This part closes the front of a 60 mm servo motor, bolts it to the machine and carries the front bearing. Measure z from the mounting face towards the motor. The machine has a 50 mm pilot bore for a 3 mm high pilot, and four M5 screws on a 70 mm circle at 45 degrees in a 60 mm square. A 15 mm shaft passes through, with a 15 x 25 x 4 lip seal put in from the front. A 6002 bearing (32 mm outside, z = 6.5 to 15.5) must float on a wave washer 1.4 mm high. The housing starts at z = 8.5 with a 54 H7 bore and M3 threads on a 63 mm circle at 58 degrees and every 90 from there. The mouth of that bore is widened to 56.7 mm, 0.8 mm deep, for a 54 x 1 O-ring, which this part's face at z = 8.5 squeezes. Windings reach forward to z = 15.5 within 19 mm of the axis and to 13.5 outside that. The bearing brings 350 N, the motor 3.4 N m. 30,000 a year, sealed to IP65.

Pilot, bearing seat and spigot must share one axis, the face at z = 8.5 must be flat, as it squeezes the 1 mm O-ring by only 0.2 mm, and the rest is shape. At 30,000 a year that means a die casting in A380 with its seats and that face turned.

From the front, the bore takes the seal at 25 mm down to a shoulder at z = 4.5. The shoulder is 0.6 mm thick and open to 23 mm. Behind it the 32 mm seat starts at 5.1, which leaves the washer its 1.4 mm. The bearing boss is 38 mm across, so 3 mm of metal surrounds the bearing, and it ends at z = 15, clear of the windings.

A spigot of 53.98 mm, 4 mm long, centres the housing. Between spigot and boss the casting is hollowed down to z = 2, and four pockets 2.2 mm deep thin the pilot from the front. Without them the middle would be a thick lump that cools slowly.

The M3 heads lie in notches 3.5 mm deep, so a 3 mm head stays 0.5 mm below the mounting face. The notches open sideways and stay clear of the pilot. The outside has 1.6 degrees of draft.

CAD program (CadQuery, mm):

```python
"""Front flange."""

import math
import cadquery as cq

FRAME, FLANGE_T, FLANGE_CORNER = 60, 8.5, 4
HALF = FRAME / 2
BOLT_CIRCLE, BOLT_HOLE = 70, 5.5  # 60 mm servo flange: four M5 on 70, pilot 50 h7
PILOT_D, PILOT_H = 50, 3
SCREW_CIRCLE, BODY_SCREW_ANGLE = 63, 58
M3_CLEAR = 3.4
CAST_DRAFT = 1.6
LEAD_IN, SPIGOT_PLAY = 0.3, 0.02
NOTCH_R, NOTCH_DEEP, NOTCH_FLARE = 3.2, 3.5, 40
POCKET_IN, POCKET_OUT, POCKET_DEEP, POCKET_RIB = 16.2, 20.9, 2.2, 2.4
SEAL_D, SEAL_Z = 25, 0.5
SEAL_W = 4
SEAL_STOP_D = 23
SEAL_STOP_T = 0.6
FRONT_SEAT_Z = SEAL_Z + SEAL_W + SEAL_STOP_T
FRONT_BEARING = (15, 32, 9)
BOSS_D, BOSS_END_Z, FLANGE_WEB = 38, 15, 2
FRONT_SPIGOT_D, SPIGOT_L, SPIGOT_WALL = 54, 4, 1.5  # past the O-ring's recess and the lead-ins, the spigot bears on 2.65 of the housing's bore


def tan(angle):
    return math.tan(math.radians(angle))


def polar(r, angle):
    return r * math.cos(math.radians(angle)), r * math.sin(math.radians(angle))


def turned(*corners):
    """Half a section, as (radius, z), revolved about Z."""
    return cq.Workplane("XZ").polyline(corners).close().revolve(360, (0, 0, 0), (0, 1, 0))


def screw_spots(angle):
    return [polar(SCREW_CIRCLE / 2, angle + 90 * k) for k in range(4)]


def bolt_spots():
    return [polar(BOLT_CIRCLE / 2, 45 + 90 * k) for k in range(4)]


bore, spigot = FRONT_BEARING[1] / 2, (FRONT_SPIGOT_D - SPIGOT_PLAY) / 2
lip, inside, boss = FLANGE_T + SPIGOT_L, spigot - SPIGOT_WALL, BOSS_D / 2

# a notch around a body screw, flared to the flange's edge
x, y = screw_spots(BODY_SCREW_ANGLE)[0]
flare = NOTCH_R / math.cos(math.radians(NOTCH_FLARE))
mid_x, mid_y = polar(NOTCH_R, (NOTCH_FLARE - 180) / 2)
end_x, end_y = polar(NOTCH_R, NOTCH_FLARE - 180)
end_x, end_y = polar(NOTCH_R, 180 + NOTCH_FLARE)
notch = (
    cq.Workplane("XY", origin=(0, 0, NOTCH_DEEP))
    .moveTo(x - flare - (HALF + 1 - y) * tan(NOTCH_FLARE), HALF + 1)
    .lineTo(x + end_x, y + end_y)
    .threePointArc((x + mid_x, y + mid_y), (x + NOTCH_R, y))
    .lineTo(x + NOTCH_R, HALF + 1)
    .close()
    .extrude(-NOTCH_DEEP, taper=-3)
)

# one of the four pockets between the diagonal ribs
angle_in, angle_out = (45 - math.degrees(math.asin(POCKET_RIB / 2 / r)) for r in (POCKET_IN, POCKET_OUT))
pocket_outline = (
    cq.Sketch()
    .arc(polar(POCKET_OUT, -angle_out), (POCKET_OUT, 0), polar(POCKET_OUT, angle_out))
    .segment(polar(POCKET_IN, angle_in))
    .arc((POCKET_IN, 0), polar(POCKET_IN, -angle_in))
    .close()
    .assemble()
    .vertices()
    .fillet(1)
)
pocket = (
    cq.Workplane("XY", origin=(0, 0, -PILOT_H))
    .placeSketch(pocket_outline)
    .extrude(POCKET_DEEP, taper=10)
    .faces(">Z")
    .edges()
    .fillet(0.55)
)

groove = (
    turned((boss + 0.4, lip), (boss + 0.95, FLANGE_WEB), (inside - 0.55, FLANGE_WEB), (inside, lip))
    .faces("<Z")
    .edges()
    .fillet(1)
)

flange = (
    cq.Workplane("XY", origin=(0, 0, FLANGE_T))
    .placeSketch(cq.Sketch().rect(FRAME, FRAME).vertices().fillet(FLANGE_CORNER))
    .extrude(-FLANGE_T, taper=CAST_DRAFT)
    .union(turned((0, -PILOT_H), (PILOT_D / 2 - 0.5, -PILOT_H), (PILOT_D / 2, 0.5 - PILOT_H), (PILOT_D / 2, 0), (0, 0)))
    .union(turned((0, FLANGE_T), (spigot, FLANGE_T), (spigot, lip - LEAD_IN), (spigot - LEAD_IN, lip), (boss, lip),
                  (boss, BOSS_END_Z - 1), (boss - 1, BOSS_END_Z), (0, BOSS_END_Z)))
    .cut(groove)
)
for k in range(4):
    flange = flange.cut(pocket.rotate((0, 0, 0), (0, 0, 1), 90 * k))
    flange = flange.cut(notch.rotate((0, 0, 0), (0, 0, 1), 90 * k))

seal, stop = SEAL_D / 2, SEAL_STOP_D / 2
flange = flange.cut(
    turned((0, -PILOT_H), (seal + LEAD_IN, -PILOT_H), (seal, LEAD_IN - PILOT_H), (seal, SEAL_Z + SEAL_W), (stop, SEAL_Z + SEAL_W),
           (stop, FRONT_SEAT_Z), (bore, FRONT_SEAT_Z), (bore, BOSS_END_Z - LEAD_IN), (bore + LEAD_IN, BOSS_END_Z), (0, BOSS_END_Z))
)
flange = flange.pushPoints(bolt_spots()).hole(BOLT_HOLE)
flange = flange.pushPoints(screw_spots(BODY_SCREW_ANGLE)).hole(M3_CLEAR)

result = flange
```
